Two of these parts, face to face, form the magnetic core of a 120 W flyback transformer. Distances are from the bobbin's axis, in mm.
- Electrical: 32 primary turns, 300 µH, 3.9 A peak at 65 kHz, flux at most 0.3 T. The core must store the energy without saturating.
- Bobbin: bore 13.8 across, flanges 26.9 across, 15.6 long. Arms 18 wide leave it on two opposite sides and carry the pins.
- Winding ends run down past one half on those two sides, the nearest 8.3 from the axis.
- The core counts as mains. Bare output wire begins 18.25 from the axis on one pin side, and 6 must stay between them.
- The closed pair may be 30 high and 36 long across the arms.
- Both halves are the same part, so 400,000 are needed a year.
- No fan; cabinet air up to 50 °C at full load on 230 V, 40 °C at full load on 115 V, and 60 °C at half load.

The core works at 65 kHz, where solid steel would heat up with eddy currents. MnZn ferrite hardly conducts. It is pressed and fired, then ground on the faces that meet.

The round centre leg is 13.4 mm across, 141 mm², and fits the 13.8 mm bore. Peak flux is 300 µH × 3.9 A / (32 × 141 mm²) = 0.26 T. The leg is ground 0.35 mm lower than the outer legs, so a pair has a 0.7 mm gap. Most of the energy is stored there.

The window is 27.5 mm across for the 26.9 mm flanges, and 8 mm deep, so two halves hold the 15.6 mm bobbin. The sides are open 19 mm wide for its arms.

The yoke is 4.5 mm thick. Its waist narrows to 14.4 mm, which lets the winding ends pass down to their pins. The core is 22 mm wide, so it ends 11 mm from the axis and leaves 18.25 − 11 = 7.25 mm to the bare output wire.

CAD program (CadQuery, mm):

```python
"""Core half. Stock is what the outer legs stand higher as fired; then the centre leg is as high as they."""

import cadquery as cq

CORE_L = 32
CORE_W = 22
CORE_H = 12.5
CORE_YOKE = 4.5
CORE_LEG, CORE_WINDOW, CORE_MOUTH, AIR_GAP = 13.4, 27.5, 19, 0.7

stock = 0

waist = (
    cq.Workplane("XY")
    .polyline([
        (CORE_LEG / 2 + 0.5, -3),
        (CORE_W / 2, -CORE_MOUTH / 2),
        (CORE_W / 2, CORE_MOUTH / 2),
        (CORE_LEG / 2 + 0.5, 3),
    ])
    .close()
    .extrude(CORE_H + stock)
    .edges("|Z").edges("<X").fillet(1)
)

window = cq.Workplane("XY", origin=(0, 0, CORE_YOKE)).circle(CORE_WINDOW / 2).extrude(CORE_H)
mouth = cq.Workplane("XY", origin=(0, 0, CORE_YOKE)).rect(CORE_W, CORE_MOUTH).extrude(CORE_H)

leg = cq.Workplane("XY").circle(CORE_LEG / 2).extrude(CORE_H + stock if stock else CORE_H - AIR_GAP / 2)

core = (
    cq.Workplane("XY")
    .rect(CORE_W, CORE_L)
    .extrude(CORE_H + stock)
    .cut(waist)
    .cut(waist.mirror("YZ"))
    .cut(window)
    .cut(mouth)
    .union(leg)
)

result = core
```
